Lamp stands need something at the end of each leg that grips smooth floors without marking them. The leg is a steel tube, 16 mm outside and 13.6 mm inside, sawn square; in use it leans anywhere between 32 and 50 degrees from plumb and presses on the floor with up to 20 N. The part must go on by hand, without tools or glue, and stay on when the stand is dragged; 60,000 a year.

Grip and soft contact call for rubber, compression moulded in one piece.

A 12 mm plug goes into the tube. It is 14.4 mm across, 0.8 mm more than the bore, and this squeeze holds it. A solid plug would be hard to push in, so it has a core about 8 mm wide, which leaves a wall of 3 to 3.4 mm that can give. A 1 mm chamfer starts it in the tube.

Outside, a 7 mm cap of the tube's own 16 mm diameter covers the sawn edge. The leg never stands upright, so the floor meets the cap's edge. That edge has a 4 mm radius, and contact rolls along it as the legs spread. The core stops 5 mm short of the underside, which leaves solid rubber to wear.

The part in OpenSCAD (millimetres):

```openscad
// Foot.

$fn = 96;

LEG_D = 16;
LEG_WALL = 1.2;
FOOT_H = 7;
FOOT_ROUND = 4;
FOOT_PLUG = 12;
SQUEEZE = 0.8;  // of the plug in the tube, on the diameter

PLUG_CHAMFER = 1;
BORE_DEPTH = 2;  // below the top of the foot
BORE_R1 = 3.8;   // at the bottom
BORE_R2 = 4.2;   // at the mouth

plug = LEG_D / 2 - LEG_WALL + SQUEEZE / 2;

module foot() {
    rotate_extrude()
        polygon([
            [0, -FOOT_H],
            // rounded lower edge
            for (a = [-90 : 3.75 : 0])
                [LEG_D / 2 - FOOT_ROUND + FOOT_ROUND * cos(a),
                 -FOOT_H + FOOT_ROUND + FOOT_ROUND * sin(a)],
            [LEG_D / 2, 0],
            // plug
            [plug, 0],
            [plug, FOOT_PLUG - PLUG_CHAMFER],
            [plug - PLUG_CHAMFER, FOOT_PLUG],
            // tapered blind bore
            [BORE_R2, FOOT_PLUG],
            [BORE_R1, -BORE_DEPTH],
            [0, -BORE_DEPTH]
        ]);
}

foot();
```
